A drone's payload tray is tied to its four leaning legs, so that they can't spread on landing. This part joins the tray to one leg.

The datum is a 3.2 mm hole in the tray, at its underside:
- The tray is 1.5 mm thick, and its edge is 11 mm outboard of the hole.
- The leg is a 20 mm round tube. Its axis is 25.4 mm outboard at the datum's height and leans 18.5° outward on the way down.
- A separate cap, 8 mm high, closes round the tube's outboard side, with its top level with the tray's underside. Its two level M2.5 screws are 31 mm apart, and 6.5 mm of each reaches past the 1.5 mm gap between the parts.
- A 2 g landing puts 162 N on the foot, 161.6 mm outboard of the leg's top. The cap's middle is 205 mm below that top, so the leg pulls outward with about 127 N.
- Four a frame, 800 a year.

The leg's outward pull goes into the cap, through its screws into this part, and on to the tray. Each cap screw therefore holds about 64 N, which is light work for an M2.5 thread in aluminium.

I mill the part from 6061-T6, 8 mm high like the cap. It is a level half ring with a bore that leans 18.5°, so the tube lies flat in it while the top lies flat under the tray. The lean makes the wall uneven, and about 2 mm is left at its thinnest.

Two ears, 6 mm thick and 38 mm over their ends, carry the M2.5 threads right through. The part gives up half of the 1.5 mm gap, so the ears don't meet before the tube is gripped.

A stem 10 mm wide runs inboard under the tray to the hole, where an M3 thread goes through the full 8 mm. One screw from above fixes it. Stem and ring are one piece, so the pull crosses no joint between them.

CAD program (build123d, mm):

```python
"""Tray clamp, x outboard and z up.

The origin is on the leg's axis at half the part's height, 26.8 mm outboard of the brief's datum and 4 mm below it.
"""

from math import radians, tan
from build123d import *

STRUT_D = 20
M25 = 2.5
M3 = 3
CLEAR_M25 = 2.7
HUB_Z = 497
MILLED_R = 3.3
TRAY_T = 1.5
LOWER_TOP = 297
LOWER_Z = LOWER_TOP - TRAY_T
LEAN = 18.5
STRUT_X = 120
CLAMP_H, CLAMP_RING, CLAMP_GAP, CLAMP_R = 8, (28, 25), 1.5, 1.7
CLAMP_EARS = 38
CLAMP_SCREW_Y = 15.5
CLAMP_EAR_T = 6
CLAMP_STEM_W = 10
CLAMP_Z = LOWER_Z - CLAMP_H / 2
CLAMP_X = STRUT_X + (HUB_Z - CLAMP_Z) * tan(radians(LEAN))
TRAY_SCREW_X = 162


def four(x, y):
    return [(sx * x, sy * y) for sx in (1, -1) for sy in (1, -1)]


def near(sketch, *points):
    """The corners of a sketch that lie nearest to these points."""
    return [sketch.vertices().sort_by_distance((*p, 0))[0] for p in points]


side = -1
ear = CLAMP_EAR_T
stem = CLAMP_X - TRAY_SCREW_X

face = CLAMP_GAP / 2 + ear
with BuildPart() as half:
    with BuildSketch() as plan:
        SlotOverall(*CLAMP_RING)
        RectangleRounded(2 * face, CLAMP_EARS, 1.5)
        fillet(near(plan, *four(face, CLAMP_RING[1] / 2 - 1)), CLAMP_R)
        if stem:
            SlotCenterToCenter(2 * stem, CLAMP_STEM_W)
            fillet(near(plan, *four(CLAMP_RING[0] / 2, CLAMP_STEM_W / 2)), MILLED_R)
    extrude(amount=CLAMP_H / 2, both=True)
    split(bisect_by=Plane.YZ.offset(side * CLAMP_GAP / 2), keep=Keep.TOP if side > 0 else Keep.BOTTOM)
    Cylinder(STRUT_D / 2, 4 * CLAMP_H, rotation=(0, -LEAN, 0), mode=Mode.SUBTRACT)
    with Locations((0, CLAMP_SCREW_Y), (0, -CLAMP_SCREW_Y)):
        Cylinder((M25 if stem else CLEAR_M25) / 2, 3 * face, rotation=(0, 90, 0), mode=Mode.SUBTRACT)
    if stem:
        with Locations((-stem, 0)):
            Hole(M3 / 2)

result = half.part
```
